- The plate that closes a robot's column and forms the arm's seat; 60 a year.
- Datum: the column's axis, with the finished seat at z 0 and x toward the arm's front.
- Below: a square mild steel tube, 160 mm outside, 5 mm wall, 8 mm corner radius. The joint to it is permanent.
- Above: the arm's foot, 160 mm square. Its M10 bolts stand at x −32 and 62, y ±70, and reach 12 mm below the seat. Two 6 mm dowels at x ±67, y 0 stay in this plate when the arm is lifted off.
- Worst load: a crash of the arm twists the seat with 0.9 kN m about the axis. The arm's weight tilts it with up to 90 N m.
- The seat must be flat once the column is complete.

The plate is welded to the tube, so it is of the same mild steel, laser-cut to the tube's own 160 mm outline and 8 mm corners.

Welding pulls a plate out of flat. The blank therefore carries 1 mm of stock, and the seat is faced after welding to a finished thickness of 11 mm. The four M10 threads and both dowel holes are cut in that same set-up, so they stand square to the seat.

Eleven millimetres give the M10 a little more than one diameter of thread in steel, and the threads run right through, since the bolts' tips come out 1 mm below. In a crash each bolt takes about 900/(2 × 0.077 + 2 × 0.0935) = 2.6 kN across. The dowel holes are 5.98 mm, a press fit that keeps the pins here. A 90 mm hole opens the middle.

The model, in CadQuery:

```python
"""Riser top."""

import cadquery as cq

PIN_HOLE = {4: 3.98, 6: 5.98}
RISER = 160
RISER_R = 8
RISER_T = 11
BASE_BOLTS = [(x, y) for x in (-32, 62) for y in (-70, 70)]
BASE_PINS = [(-67, 0), (67, 0)]


result = (
    cq.Workplane("XY", origin=(0, 0, -RISER_T))
    .box(RISER, RISER, RISER_T, centered=(True, True, False))
    .edges("|Z")
    .fillet(RISER_R)
    .faces(">Z")
    .workplane(origin=(0, 0, 0))
    .hole(90)
    .pushPoints(BASE_BOLTS)
    .hole(10)
    .pushPoints(BASE_PINS)
    .hole(PIN_HOLE[6])
)
```
